A thin ball bearing, 70 × 100 × 16, supports one side of a robot's swinging wrist in an aluminium body. When the body warms up, its seat grips less and the outer ring could creep. Something must hold that ring.

- The ring's face stands 0.1 mm proud of the body's face around it when the bearing is the full 16 mm wide. Its width may be up to 0.15 mm less.
- The body has six M5 threads on a 113 mm circle, in a shallow recess of 127 mm diameter.
- The other half of the joint begins 8 mm beyond the ring's face and moves past it, so screw heads must fit in those 8 mm as well.
- The inner ring and the 70 mm trunnion in it must stay free.
- Oil mist and dust, up to 60 °C at the seat.
- 200 a year.

Only the outer ring may be touched, and there is little depth, so a flat ring is enough. I laser-cut it from 3 mm mild steel and zinc-plate it.

The bore is 93 mm. It laps the 100 mm bearing by 3.5 mm all round and stays well away from the inner ring. The outside is 126 mm, which drops into the 127 mm recess.

The bearing stands proud of the body, so the six M5 screws pull the plate down onto it and nip the outer ring before the plate meets the body. The screws are only 6.5 mm outside the bearing's edge, and over that short lever 3 mm of steel presses firmly. With only 0.1 mm at full width, though, the narrowest bearing, 15.85 mm wide, would lie 0.05 mm below the body's face, and the flat plate would rest on the body and leave the ring loose. So I ask the body's designer to cut the recess's floor 0.15 mm deeper, and the ring then always stands 0.1 to 0.25 mm proud. The plate stays the same. With low button heads, 2.75 mm high, the stack is 5.75 mm, and more than 2 mm remain to the moving side. The holes are 5.5 mm and need no further work after the laser.

The part in build123d (millimetres):

```python
"""Bearing retainer."""

import math
from build123d import *

CLEAR = {3: 3.4, 4: 4.5, 5: 5.5, 6: 6.6, 8: 9, 10: 11, 12: 13.5, 16: 17.5, 24: 25}
RETAINER = (93, 126, 3)
RETAINER_SCREWS = (113, 6, 5)


def polar(radius, degrees):
    return radius * math.cos(math.radians(degrees)), radius * math.sin(math.radians(degrees))


def ring(screws, start=0.5):
    """The points of a bolt circle."""
    return [polar(screws[0] / 2, (k + start) * 360 / screws[1]) for k in range(screws[1])]


bore, d, thick = RETAINER
with BuildPart() as retainer:
    with BuildSketch():
        Circle(d / 2)
        Circle(bore / 2, mode=Mode.SUBTRACT)
        with Locations(ring(RETAINER_SCREWS)):
            Circle(CLEAR[5] / 2, mode=Mode.SUBTRACT)
    extrude(amount=thick)

result = retainer.part
```
